This is the front wall of a robot's box-shaped cover, five a year. The cover is lowered onto the deck from above; its side walls and lid are ABS sheet.

Datum: the deck's top at the middle. The side walls' outer faces are 320 mm apart. They rise to 327 mm, bend inward at 35 degrees with an 8 mm outer radius, and meet the lid's underside at 352 mm, where they turn in flat under it with the same radius. Your part covers their front ends.

Behind it, fixed to the deck, a distance sensor looks forward at 66 mm height. It is 45 mm wide over its ears, its bracket is 46 mm wide and 80 mm high, and its lenses reach 1.5 mm past your inner face. Two speakers sound through 46 mm holes in a board 20 mm behind you, 107 mm left and right and 209 mm up.

Two pine posts, 20 mm square and 320 mm high, stand in the corners behind you, from 138 to 158 mm left and right. Under the lid, in the middle, ends a plywood spine 60 mm wide and 12 mm thick, which carries the mast. Posts and spine are glued to your inner face, and the lid to your top edge.

A mast on the lid can press about 55 N down on the top edge. Pupils will see this face.

The sensor stays on the deck while the cover comes down over it, and its lenses reach into the panel's thickness. A closed window would catch on them. The opening is therefore an arch that is open at the bottom, 48 mm wide and 90 mm high, so its rim stays well clear of the lenses at 66 mm.

The speakers get 60 mm round openings. They are larger than the 46 mm holes behind, so the rim doesn't shade the sound.

The outline repeats the side walls' section, with 8 mm corners at the shoulder and again under the lid, so the edges finish flush up to the lid. Left sharp, the two top corners would stand about 1 mm proud of the side walls' upper bend. The sheet is 2.5 mm ABS: it bonds to the sides and the lid with solvent and to the wood with an elastic adhesive, and 55 N on a bonded edge this wide is little.

It stays flat, so a CNC router does everything and no tool is paid for. A laser would melt the edges of ABS and give off toxic fumes, hydrogen cyanide among them. It is painted except where it is bonded.

The model, in build123d:

```python
"""Front panel, drawn lying flat: x runs across, y up from the deck's top, and z forward from the inner face."""

from math import radians, tan
from build123d import *

SIDES = (-1, 1)
DECK_T = 12
DECK_Z = 159
DECK_TOP = DECK_Z + DECK_T
COVER_W = 320
COVER_TOP = 526
WALL = 2.5
SIDE_T = 2
LID_T = 3
SHOULDER_Z = 498
BEVEL = 35
PANEL_BEND_R = 6
LID_Z = COVER_TOP - LID_T
PANEL_H, SHOULDER_H = LID_Z - DECK_TOP, SHOULDER_Z - DECK_TOP
INSET = (PANEL_H - SHOULDER_H) * tan(radians(BEVEL))
SLOT_W = 48
SLOT_H = 90
EYE_D, EYE_X, EYE_Z = 60, 107, 380


def end_outline():
    with BuildSketch() as outline:
        Polygon((-COVER_W / 2, 0), (COVER_W / 2, 0), (COVER_W / 2, SHOULDER_H), (COVER_W / 2 - INSET, PANEL_H),
                (INSET - COVER_W / 2, PANEL_H), (-COVER_W / 2, SHOULDER_H), align=None)
        fillet(outline.vertices().sort_by(Axis.Y)[2:], PANEL_BEND_R + SIDE_T)  # shoulders and top corners, like the side walls' bends
    return outline.sketch


with BuildPart() as panel:
    extrude(end_outline(), amount=WALL)
    with BuildSketch():
        SlotOverall(2 * SLOT_H, SLOT_W, rotation=90)
        with Locations(*[(i * EYE_X, EYE_Z - DECK_TOP) for i in SIDES]):
            Circle(EYE_D / 2)
    extrude(amount=WALL, mode=Mode.SUBTRACT)

result = panel.part
```
